On the back of a powered glove, this part seats the first two holders of a finger's air actuator and keeps the folds between them at a fixed length. The datum is the middle of the front holder, on the cloth. That holder is 7.5 x 14.4 mm. The rear one is 16 x 16 mm, centred 23.7 mm behind and 1.2 mm to the little-finger side, turned 5°. Both have snap feet with beads 0.5 mm proud and 0.8 mm high. The folds are 18 mm across, with their axis 10.2 mm above the cloth, and push the holders apart with 21.5 N. The next pad meets this one 11.3 mm ahead in a hollow of 14 mm radius, and presses back with up to 25 N. Each year takes 40,000.

Two separate seats would let the 21.5 N push ruck the cloth, so one moulding carries both. TPU is tough enough for snap lips and soft enough to sew through and to lie on a hand.

Each seat has a 1 mm floor and lips that close over the beads with 0.05 mm play. The end walls are notched 11 mm wide where the folds pass. Between the seats runs a flange 0.8 mm thick with a rail 2.6 mm wide and 2.4 mm high along each edge. The flange clears the folds by 0.4 mm. The rails clear them by 0.35 mm where all runs straight, but by only 0.15 mm on the little-finger side of the 5° turn, where the folds cut the corner. The front ends in a nose of 14 mm radius, which centres the next pad, while the rail ends take its thrust.

Bending is the weak point. The push acts about 9.3 mm above the flange's centroid, so 200 N mm would put roughly 32 MPa into the rails if the pad stood alone. The hand and the cloth must carry part of it, which is to be tested.

The part in CadQuery (millimetres):

```python
"""Base pad."""

import math
import cadquery as cq

LEAD_IN = 0.4
AXIS_H, BENT_BACK = 10.2, 5  # degrees that each section is bent back in the open hand
SECTION, LONG_SECTION = 9.5, 12  # lengths of the folds between two holders in the open hand
COLLAR_L = 7.5
COLLAR_W = 14.4
BLOCK_L = 16
BLOCK_W = 16
BEAD, BEAD_H = 0.5, 0.8  # the holders' snap feet
PAD_FLOOR, PAD_H, PAD_RIM, PAD_END, PAD_PLAY, PAD_R = 1, 2.8, 1.9, 1.4, 0.05, 1.2
FLANGE_W, FLANGE_T, FOLD_ROOM = 15.5, 0.8, 11
RAIL_W, RAIL_H, RAIL_GAP, BUTT_R = 2.6, 2.4, 0.04, 14  # the stops under the folds, and the radius of their noses and sockets

FINGER = [LONG_SECTION] * 2 + [SECTION] * 5
BLOCK_AT = cq.Location(((COLLAR_L - BLOCK_L) / 2, 0, 0))


def shoe(length, width, open_to):
    """The seat of one holder, with lips for its feet; its ends are open toward the folds."""
    long, wide = length + 2 * PAD_END, width + 2 * PAD_RIM
    body = (
        cq.Workplane()
        .box(long, wide, PAD_H, centered=(True, True, False))
        .edges("|Z")
        .fillet(PAD_R)
        .faces(">Z")
        .edges()
        .fillet(PAD_R / 2)
    )
    for way in open_to:
        opening = cq.Workplane().box(long, FOLD_ROOM, PAD_H)
        body = body.cut(opening.translate((way * long / 2, 0, PAD_FLOOR + PAD_H / 2)))
    return body.val()


def shoe_room(length, width):
    y, lip = width / 2 + PAD_PLAY, PAD_FLOOR + BEAD_H + PAD_PLAY
    half = [(y + BEAD, PAD_FLOOR), (y + BEAD, lip), (y, lip), (y, PAD_H - LEAD_IN), (y + LEAD_IN, PAD_H)]
    points = half + [(-a, b) for a, b in reversed(half)]
    return cq.Workplane("YZ").polyline(points).close().extrude(length / 2 + PAD_PLAY, both=True).val()


def rails(start, end, nose=False):
    """A flange under the folds, with a rail along each edge. A round nose can end it ahead; it passes end at the rails."""
    bulge = lambda y: math.sqrt(BUTT_R ** 2 - y ** 2) - math.sqrt(BUTT_R ** 2 - (FLANGE_W - RAIL_W) ** 2 / 4)
    front = [(end + nose * bulge(y), y) for y in (-FLANGE_W / 2, 0, FLANGE_W / 2)]
    outline = cq.Workplane().moveTo(start, -FLANGE_W / 2).lineTo(*front[0])
    outline = outline.threePointArc(front[1], front[2]) if nose else outline.lineTo(*front[2])
    channel = (
        cq.Workplane()
        .box(end - start + BUTT_R, FLANGE_W - 2 * RAIL_W, RAIL_H)
        .translate(((start + end) / 2, 0, FLANGE_T + RAIL_H / 2))
    )
    return outline.lineTo(start, FLANGE_W / 2).close().extrude(RAIL_H).cut(channel).val()


def rail_reach(section):
    """From a station to the middle of the next flexure, at the height of the rails."""
    return (COLLAR_L + section - RAIL_GAP) / 2 + (AXIS_H - RAIL_H) * math.tan(math.radians(BENT_BACK / 2))


def pad(shoes, flanges):
    """Of 64 Shore D, and sewn only through the floors under its holders, so that the cloth can stretch under its nose. shoes: (place, length, width, open ends).
    The next pad is sewn with its socket pushed home on this nose, which locates it lengthwise and sideways. In the open hand the rails butt so again,
    and vacuum in the folds cannot bend the finger further back: the rails take up to 25 N."""
    solids = [shoe(*sizes).moved(at) for at, *sizes in shoes] + flanges
    rooms = [shoe_room(length, width).moved(at) for at, length, width, _ in shoes]
    part = cq.Workplane(obj=solids[0])
    for solid in solids[1:]:
        part = part.union(solid)
    for room in rooms:
        part = part.cut(room)
    return part


COLLAR_SHOE = (cq.Location(), COLLAR_L, COLLAR_W, (-1, 1))

half = (COLLAR_L + FINGER[0]) / 2
behind = cq.Location((-half, 0, 0))
base = behind * cq.Location((0, 0, 0), (0, 0, 1), -BENT_BACK) * behind
reach = 2 * rail_reach(FINGER[1]) - rail_reach(FINGER[2])

result = pad(
    [(base * BLOCK_AT, BLOCK_L, BLOCK_W, (1,)), COLLAR_SHOE],
    [rails(0, half + LEAD_IN * 2).moved(base), rails(-half, reach, nose=True)],
)
```
